Front half of a toy's hand remote, for children of 8 and up; 100,000 a year. In mm: z = 0 on the seam with the rear half, y = 0 at the foot.

- The rear half's edge is 65 wide at most and 114 long, plus a lamp nose at the tip to y = 118. Its four 2.3 screws enter at z = −1: (±20.3, 20), (±22.4, 94).
- A circuit board lies at z 5.2 to 6.4, with 2.2 holes at (14.5, 102.5) and (−15, 66). The rear half props it from behind.
- On it lies a rubber keypad 40 across and 0.9 thick, centred on y = 82.5; its rim must be held down. One key of 12.8 is in the middle, seven of 7.6 on a 13.2 radius, the first toward the tip. They end at z = 12.4 and travel 0.8.
- A 3 mm lamp lies along the seam at the tip, shared by both halves.
- Keys are pressed with up to 3 N; the remote gets dropped.

ABS takes drops and moulds with a good face, so the half is one moulding with 1.6 mm walls, parted on the seam. Everything inside points toward the seam, and the tool needs no slides.

The face lies at z = 11, so the keys stand 1.4 mm proud and still show 0.6 mm when pressed. Each hole is 0.6 mm wider than its key, enough to keep the rubber from sticking.

A round rib comes down to 7.3 mm, exactly on the keypad's rim, and keeps it from lifting off the board, without squeezing it. Two pegs with 2 mm tips pass through the board's holes and set it sideways, so keys and pads line up.

Four bosses run 1 mm past the seam to meet the screws, with 1.8 mm pilot holes 7.2 mm deep. The nose holds half of the lamp's seat, and closing the remote traps the lamp. Grooves in the sides and a raised band at each lower corner give fingers a grip.

The part in build123d (millimetres):

```python
"""Remote front."""

import math
from build123d import *

WALL = 1.6
DRAFT = 1
REMOTE = [[(0, 2), (12, 3.2), (21, 8), (25.6, 19), (24, 30), (22, 45), (24.6, 61), (30, 74), (32.3, 86), (27.5, 100), (16.6, 110), (0, 114.3)]]
FACE = [[(0, 6), (12, 7), (18.5, 13), (20, 26), (16.2, 42), (13.6, 54), (15.6, 61), (23, 71.5), (26.4, 85), (21.5, 100.5), (11.5, 107.5), (0, 109.5)]]
KEYS_Y, KEY_RING, KEY_D, MAIN_KEY_D, KEYS = 82.5, 13.2, 7.6, 12.8, 7
REMOTE_SHOULDER = 9
REMOTE_FACE = 11
FOOT_W, FOOT_H = 24, 7
HEEL, HEEL_T = [(25.3, 24.5), (26.2, 20.5)], 5  # a raised band round each lower corner: its ramp, and its height from the seam
HEEL_RUN = [(26.2, 20.5), (25.2, 13.5), (21.5, 7.4), (16.5, 4.1), (11.5, 2.4)]
NUB_Y, NUB_END, REMOTE_LAMP_Y = 112.5, 118, 114.6
GRIP_GROOVES = [(82, 32.1, -5), (74.5, 30.2, -22), (67, 27, -24)]  # y, x, heading
FACE_RING_R, STUD_Y, STUD_RING_R, STUD_R = 21, 23.7, 7.7, 4.2
REMOTE_SCREWS = [(20.3, 20), (-20.3, 20), (22.4, 94), (-22.4, 94)]
REMOTE_BOARD_Z, MAT_T, MAT_R = 5.2, 0.9, 20
REMOTE_PEGS = [(14.5, 102.5), (-15, 66)]
PILOT = 1.8
BOSS = 4.6
BOARD_T = 1.2


def slope(degrees):
    return math.tan(math.radians(degrees))


def polar(radius, degrees, centre=(0, 0)):
    return (centre[0] + radius * math.cos(math.radians(degrees)), centre[1] + radius * math.sin(math.radians(degrees)))


def both_sides(runs):
    """A whole outline from its right half, which runs from the centre line to the centre line."""
    flip = lambda run: [(-x, y) for x, y in run[::-1]]
    if len(runs) == 1:
        return [runs[0] + flip(runs[0])[1:]]
    return [flip(runs[0]) + runs[0][1:], *runs[1:-1], runs[-1] + flip(runs[-1])[1:], *map(flip, runs[-2:0:-1])]


def polygon(points):
    return [[a, b] for a, b in zip(points, [*points[1:], points[0]])]


def outline(runs, grow=0, z=0):
    """A closed wire through runs of points (two make a line, more a curve), grown outward."""
    loop = [Vector(*p) for run in runs for p in run[:-1]]
    way = math.copysign(1, sum(a.cross(b).Z for a, b in zip(loop, loop[1:] + loop[:1])))
    moved = []
    for before, here, after in zip(loop[-1:] + loop, loop, loop[1:] + loop[:1]):
        a, b = (step.normalized().cross(Vector(0, 0, way)) for step in (here - before, after - here))
        moved.append(here + (a + b) * (grow / max(1 + a.dot(b), 0.4)) + Vector(0, 0, z))
    if len(runs) == 1:
        return Wire([Edge.make_spline(moved, periodic=True, parameters=spaced(runs[0]))])
    edges, moved = [], moved + moved[:1]
    for run in runs:
        points, moved = moved[:len(run)], moved[len(run) - 1:]
        edges.append(Edge.make_line(*points) if len(run) == 2 else Edge.make_spline(points, parameters=spaced(run)))
    return Wire(edges)


def spaced(run):
    steps = [math.dist(a, b) for a, b in zip(run, run[1:])]
    return [sum(steps[:k]) for k in range(len(run))]


def layers(runs, *levels):
    """A solid through the outline at levels (z, growth)."""
    return Solid.make_loft([outline(runs, grow, z) for z, grow in levels], ruled=True)


def prism(runs, z0, z1, grow=0, draft=DRAFT):
    """The outline drawn from z0 to z1, narrowing by the draft."""
    return layers(runs, (z0, grow), (z1, grow - abs(z1 - z0) * slope(draft)))


def rectangle(x0, x1, y0, y1):
    return polygon([(x0, y0), (x1, y0), (x1, y1), (x0, y1)])


def block(x0, x1, y0, y1, z0, z1, draft=0):
    return prism(rectangle(x0, x1, y0, y1), z0, z1, 0, draft) if draft else Solid.make_box(abs(x1 - x0), abs(y1 - y0), abs(z1 - z0), Plane((min(x0, x1), min(y0, y1), min(z0, z1))))


def post(at, d, z0, z1, draft=0.6, d1=None):
    """A round boss or core pin that stands on z0 and narrows toward z1."""
    d1 = d - 2 * abs(z1 - z0) * slope(draft) if d1 is None else d1
    plane = Plane((*at, z0), x_dir=(0.6, 0.8, 0), z_dir=(0, 0, z1 - z0))
    return Solid.make_cylinder(d / 2, abs(z1 - z0), plane) if d1 == d else Solid.make_cone(d / 2, d1 / 2, abs(z1 - z0), plane)


def turned(profile, at=(0, 0)):
    """A body of revolution about z from points (radius, z)."""
    return Solid.revolve(Face(Wire.make_polygon([(r, 0, z) for r, z in profile])), 360, Axis.Z).moved(Pos(*at) * Rot(0, 0, 53))


def pair(shape):
    return [shape, shape.mirror(Plane.YZ)]


def pilot(at, z, depth):
    """The core hole for a tapping screw that enters at z; depth is signed."""
    return post(at, PILOT + 0.04, z, z + depth, d1=PILOT - 0.04 - abs(depth) * 0.012)


KEY_PLACES = [((0, KEYS_Y), MAIN_KEY_D)] + [(polar(KEY_RING, 90 + 360 * k / KEYS, (0, KEYS_Y)), KEY_D) for k in range(KEYS)]
MAT_Z = REMOTE_BOARD_Z + BOARD_T


def remote_half(depth, inset=0):
    """One half of the case from the parting to depth, with its rounded edge."""
    way, deep, rounding = math.copysign(1, depth), abs(depth) - inset, 6 - inset
    steps = [(deep * s / polar(1, 81)[1], rounding * (1 - c) ** 1.6) for c, s in (polar(1, 13.5 * k) for k in range(7))]
    return Solid.make_loft([outline(both_sides(REMOTE), -inset - z * slope(1.5) - grow, way * z) for z, grow in steps])


def remote_trim(way):
    """Foot, corner bands and lamp nub of one half."""
    heel = [HEEL, HEEL_RUN, [HEEL_RUN[-1], (11.5, 12)], [(11.5, 12), (20, 24.5)], [(20, 24.5), HEEL[0]]]
    band = layers(heel, (0, 0), (way * (HEEL_T - 1.5), -0.25), (way * HEEL_T, -1.3))
    nub = turned([(0, NUB_Y), (5.4, NUB_Y), (3.5, NUB_END - 0.5), (3, NUB_END), (0, NUB_END)]).moved(Rot(-90, 0, 0))
    return [nub & block(-9, 9, 100, 130, 0, way * 9), block(-FOOT_W / 2, FOOT_W / 2, 0, FOOT_H, 0, way * 10, 0.7), *pair(band)]


def remote_cuts(way):
    seat = turned([(0, NUB_Y - 3), (1.7, NUB_Y - 3), (1.7, REMOTE_LAMP_Y - 0.1), (2.05, REMOTE_LAMP_Y - 0.1), (2.05, REMOTE_LAMP_Y + 1.1), (1.6, REMOTE_LAMP_Y + 1.1), (1.6, 121), (0, 121)])
    grooves = [groove for y, x, turn in GRIP_GROOVES for groove in pair(block(-0.7, 3, -0.5, 0.5, 0, way * 12, -0.6).moved(Pos(x, y) * Rot(0, 0, turn)))]
    return [seat.moved(Rot(-90, 0, 0)), block(-FOOT_W / 2 + 2, FOOT_W / 2 - 2, 1.7, 5, 0, way * 8.2, DRAFT), *grooves]


def face_plate(inset=0):
    return layers(both_sides(FACE), (REMOTE_SHOULDER - 3, 0.3 - inset), (REMOTE_FACE - 0.7 - inset * 0.6, -inset), (REMOTE_FACE - inset, -0.9 - inset))


with BuildPart() as front:
    add([remote_half(REMOTE_SHOULDER), face_plate(), *remote_trim(1)])
    add([remote_half(REMOTE_SHOULDER, WALL), face_plate(WALL), *remote_cuts(1)], mode=Mode.SUBTRACT)
    # ring round the keys, stud on the grip
    ring = lambda at, r: turned([(r - 0.3, REMOTE_FACE + 0.1), (r, REMOTE_FACE - 0.25), (r + 0.3, REMOTE_FACE + 0.1)], at)
    add([ring((0, KEYS_Y), FACE_RING_R), ring((0, STUD_Y), STUD_RING_R), ring((0, STUD_Y), STUD_R + 0.6)], mode=Mode.SUBTRACT)
    add(Solid.make_sphere(7.5).moved(Pos(0, STUD_Y, REMOTE_FACE - 6.2) * Rot(0, 90, 0)) & block(-9, 9, 0, 50, REMOTE_FACE - 0.1, 20))
    add([post(at, d + 0.6, REMOTE_FACE - 2, REMOTE_FACE + 1, 0) for at, d in KEY_PLACES], mode=Mode.SUBTRACT)
    # rib on the keypad's rim, pegs for the board, screw bosses
    add(turned([(MAT_R - 1.3, REMOTE_FACE - 1), (MAT_R - 1.25, MAT_Z + MAT_T), (MAT_R - 0.25, MAT_Z + MAT_T), (MAT_R - 0.2, REMOTE_FACE - 1)], (0, KEYS_Y)) & face_plate(0.5))
    inside = remote_half(REMOTE_SHOULDER, 0.6) + face_plate(0.7) + block(-40, 40, 0, 120, -2, 0)
    add([post(at, 3.6, REMOTE_FACE, MAT_Z, DRAFT) & inside for at in REMOTE_PEGS] + [post(at, 2, MAT_Z, REMOTE_BOARD_Z - 1, 0) for at in REMOTE_PEGS])
    add([post(at, BOSS + 0.3, REMOTE_FACE, -1, DRAFT) & inside for at in REMOTE_SCREWS])
    add([pilot(at, -1, 7.2) for at in REMOTE_SCREWS], mode=Mode.SUBTRACT)

result = front.part
```
